Each end of a stereo camera head needs a dark front that frames a round infrared window; at 50 heads a year that is 100 fronts. The window's centre is the datum. Window and rebate are both 3 mm thick or deep, and the window is 83.85 mm across. The rebate follows a five-cornered outline, drawn in by 2.7 mm: 74 mm inward at mid-height with 8 mm radius, 40 mm inward and 53 mm up or down with 10 mm, 66 mm outward and 53 mm up or down with 30 mm. Behind it are pilot holes for 2.9 mm tapping screws: 63 mm inward at mid-height, 35 mm inward and 44 mm up or down, 51 mm outward and 38 mm up or down. The other end is a mirror image. The front is wiped daily with alcohol-free disinfectant.

The front is flat, dark and glued to an acrylic window, so it is laser-cut from 3 mm black acrylic. It has the window's thickness and fills the rebate's depth, so it lies flush with the window and with the rim round it. Dirt can still gather in the gap at its edge and round the five screw heads, which stand 2.4 mm proud, so these need care when the front is wiped.

The outline is drawn in by 3 mm, which leaves a 0.3 mm gap to the rebate all round. The opening is 84 mm, 0.15 mm larger than the window, for a thin line of cement. Above and below it the frame is 8 mm wide, its narrowest place.

Five 3.4 mm holes give the tapping screws play, so that they don't wedge the acrylic apart.

The shape is the same above and below its middle line, and both faces of the sheet are alike. Turned over, one cut part therefore fits the mirrored end as well.

The model, in CadQuery:

```python
"""Pod face."""

import cadquery as cq

CLEAR = {3: 3.4, 4: 4.5, 5: 5.5, 6: 6.6, 8: 9}
POD = [(-74, 0, 8), (-40, -53, 10), (66, -53, 30), (66, 53, 30), (-40, 53, 10)]  # outward, up, radius
POD_WINDOW_D = 84
WINDOW_T = 3
WINDOW_RIM = 3
POD_SCREWS = [(-63, 0), (-35, -44), (51, -38), (51, 38), (-35, 44)]

part = (
    cq.Workplane("XY")
    .polyline([(x, y) for x, y, _ in POD])
    .close()
    .offset2D(-WINDOW_RIM, "intersection")
    .extrude(WINDOW_T)
)
for x, y, radius in POD:
    corner = cq.selectors.NearestToPointSelector((x, y, WINDOW_T / 2))
    part = part.edges("|Z").edges(corner).fillet(radius - WINDOW_RIM)

result = (
    part.faces(">Z")
    .workplane(origin=(0, 0, 0))
    .hole(POD_WINDOW_D)
    .pushPoints(POD_SCREWS)
    .hole(CLEAR[3])
)
```
